The control box of a tethered crawler needs one side wall, the one that takes the pulls. Positions are along the wall from its middle, and up from the frame.

- It stands on the floor plate at 4.76 mm, under a lid at 89 mm, between end walls 240 mm apart.
- Corner posts: M4 threads at 112 mm either side, heights 38 and 72. Their faces lie 3 mm inside the edges of floor and lid, and the wall must not stand proud.
- A block under the lid: M4 threads at 9 mm either side, height 81.
- Carrying handle: 7.9 mm round ends with M4 threads, at -95 and 25, height 24. It pulls straight out with 250 N.
- Tether socket: M20 thread with a 24 mm shoulder, at 45, height 55.
- Dripping water; sealing tape goes over the seams with floor, lid and end walls. Five a year.

The handle decides the material. One of its feet pulls near the middle of the wall, far from any post. Taking the wall as a strip between the post screws, 224 mm apart, the moment there is 86 N x 87 mm = 7.5 N m. On a section 80 x 3 mm that is 63 MPa. The handle sits low, and if only the lower half of the wall took the pull it would be 125 MPa, about half the yield of 6061-T6.

The posts leave 3 mm of thickness, so the wall is a flat 3 mm sheet, 240 x 84.2 mm, cut by laser with all its holes in one go and then anodised.

Screw holes are 4.5 mm for M4, which lets the wall settle on the floor before it is tightened. The handle's screws come from inside, with washers to spread the pull. The socket's hole is 20.2 mm: it passes the thread, and the 24 mm shoulder still covers the edge all round.

The part in OpenSCAD (millimetres):

```openscad
// Right panel. Aluminium, since the handle and the tether pull on it.
//
// It is drawn lying flat, seen from outside: x runs along the wall from its middle, y up from the frame, and z = 0 is the inner face.

$fn = 96;

HALF_L = 246;
PANEL_T = 3;
WALL_H = 89;
FLOOR_T = 4.76;  // top of the floor plate, on which the wall stands
POST = 16;
POST_Y = (HALF_L - POST) / 2 - PANEL_T;
SIDE_SCREW_Z = [38, 72];
LID_BLOCK_Z = WALL_H - POST / 2;
LID_BLOCK_SCREW_Y = [-9, 9];
SOCKET_AT = [45, 55];  // along the wall, and up from the frame
SOCKET_D = 20.2;
HANDLE_Y = [-95, 25];
HANDLE_Z = 24;
CLEAR = 4.5;  // clearance hole for M4

SIDE_SCREWS = [for (y = [-POST_Y, POST_Y], z = SIDE_SCREW_Z) [y, z]];
RIGHT_SCREWS = concat(SIDE_SCREWS, [for (y = LID_BLOCK_SCREW_Y) [y, LID_BLOCK_Z]]);
HANDLE_SCREWS = [for (y = HANDLE_Y) [y, HANDLE_Z]];
screws = concat(RIGHT_SCREWS, HANDLE_SCREWS);
length = HALF_L - 2 * PANEL_T;

module holes(points, d) {
    for (p = points)
        translate(p) circle(d = d);
}

module plate() {
    linear_extrude(PANEL_T)
        difference() {
            translate([-length / 2, FLOOR_T])
                square([length, WALL_H - FLOOR_T]);
            holes(screws, CLEAR);
            holes([SOCKET_AT], SOCKET_D);
        }
}

plate();
```
